A navigation lamp closes the outer end of each rotor pod on a drone and must be seen from the side as well as from ahead. The pod's end face is the datum: behind it are a 30 mm bore, 15 mm deep, a 32.2 mm counterbore, 2 mm deep, for a 30 x 1.5 mm O-ring, and two opposite M3 side screws 7 mm in, set with threadlocker like every screw in the drone's tapped metal; the face is a 37 mm round with a 20 mm wide foot reaching 29 mm below the axis. The LED sits on a 28.5 mm disc, 1.6 mm thick, and stands 7 mm off it within 14 mm across; the lamp sees sun, rain, rinse water and knocks, we need 1,600 lenses a year, and the mould may have no slides.

It must be clear and take knocks, so it is moulded in polycarbonate, of a UV-stabilised grade, since the plain one yellows in the sun. A dome stands 17 mm out from the pod, which lets light out sideways.

Behind a 41 mm flange, a spigot 12 mm long enters the bore. At the flange it is 29.8 mm across, so the O-ring is squeezed from 1.5 to 1.2 mm. It tapers by 0.15 mm a side to leave the mould, and its wall is about 1.8 mm at the end, where the LED's disc is bonded on. The hollow inside clears the LED.

The mould parts under the flange, with dome and spigot drawn opposite ways. The side screws' holes lie across that draw and would need slides, so they are drilled at 3.4 mm in a jig afterwards. Threadlocker can crack polycarbonate, so these two screws must have an all-round nylon patch instead, which locks and seals them dry.

An 18 mm wide tab, with two slots, hangs from the flange over the pod's foot. The gate is on it, away from the light.

The dome's wall is 2.5 to 3 mm thick, which makes its foot about 31 mm across. A foot as wide as the pod's 37 mm round would be 5.8 mm thick and set long after the 3 mm tab that feeds it, which leaves sinks and voids. At sharp inside corners polycarbonate cracks at a knock, so they have a radius of 0.5 mm, also where the tab leaves the flange. The one between flange and spigot lies within the counterbore, which leaves 1.2 mm there, so the flange still lies flat on the pod.

CAD program (build123d, mm):

```python
"""Lamp lens."""

from build123d import *

CLEAR = {3: 3.4, 4: 4.5, 5: 5.5, 6: 6.1, 10: 10.2}   # clearance drills
X = Vector(1, 0, 0)
TUBE_D = 30
POD_TO = 42
SIDE_SCREWS = (-9, 35)            # from the rotor's axis, which lies POD_TO behind the pod's end face; the second pair pins the lens
LENS_D, LENS_SPIGOT, LENS_TAB, LENS_SLOT = 41, 12, (18, 31), (4, 3, 7, 25)      # two slots in the tab: off the middle, width, length, depth below the axis
LENS_BLEND = 0.5                  # inside corners, since polycarbonate cracks at sharp ones


def both(points):
    """The points, and their images across x = 0."""
    return [*points, *[(-x, y) for x, y in points]]


def toward(point, way):
    """A place whose z axis points along way."""
    return Plane(point, z_dir=way).location


def rod(points, way, d, length, mode=Mode.ADD):
    with Locations(*[toward(p, way) for p in points]):
        Cylinder(d / 2, length, align=(Align.CENTER, Align.CENTER, Align.MIN), mode=mode)


def drill(points, way, d, depth):
    rod(points, way, d, depth, Mode.SUBTRACT)


def block(x, y, z, corner=0, mode=Mode.ADD):
    """A box between pairs of coordinates, with round upright corners."""
    with BuildSketch(Plane.XY.offset(z[0]), mode=Mode.PRIVATE) as plan:
        with Locations((sum(x) / 2, sum(y) / 2)):
            RectangleRounded(x[1] - x[0], y[1] - y[0], corner) if corner else Rectangle(x[1] - x[0], y[1] - y[0])
    extrude(plan.sketch, z[1] - z[0], mode=mode)


def across(size):
    return -size / 2, size / 2


def lens_moulding():
    """Along z, which points out of the pod from its end face at z = 0; its tab hangs toward -y."""
    r, spigot = LENS_D / 2, TUBE_D / 2 - 0.1
    with BuildPart(mode=Mode.PRIVATE) as lens:
        with BuildSketch(Plane.XZ) as section:
            with BuildLine():
                Polyline((0, 17), (8, 17), (8.8, 14.2))
                ThreePointArc((8.8, 14.2), (13.5, 11.2), (15.6, 5.5))       # 3 mm from the hollow's arc
                Polyline((15.6, 5.5), (15.7, 3), (r - 0.1, 3), (r, 0), (spigot, 0), (spigot - 0.15, -LENS_SPIGOT), (spigot - 1.9, -LENS_SPIGOT), (spigot - 2.3, 5.5))
                ThreePointArc((spigot - 2.3, 5.5), (10.8, 9.7), (6.8, 11.5))
                Polyline((6.8, 11.5), (6, 14.5), (0, 14.5), (0, 17))
            make_face()
            fillet([section.vertices().sort_by_distance(corner)[0] for corner in ((8.8, 14.2), (15.7, 3), (spigot, 0), (6, 14.5))], LENS_BLEND)
        revolve(axis=Axis.Z)
        block(across(LENS_TAB[0]), (-LENS_TAB[1], -TUBE_D / 2 - 1.5), (0, 3), 4)       # it starts clear of the dome's foot
        fillet([lens.edges().sort_by_distance((x, y, 1.5))[0] for x, y in both([(8.5, -18.6)])], LENS_BLEND)       # where the tab leaves the flange
        with BuildSketch():
            with Locations(*both([(LENS_SLOT[0], -LENS_SLOT[3])])):
                SlotOverall(LENS_SLOT[2], LENS_SLOT[1], rotation=90)
        extrude(amount=3, mode=Mode.SUBTRACT)
    return lens.part


LENS_HOLE_Z = SIDE_SCREWS[1] - POD_TO

with BuildPart() as lens:
    add(lens_moulding())
    drill([(-TUBE_D, 0, LENS_HOLE_Z)], X, CLEAR[3], 2 * TUBE_D)

result = lens.part
```
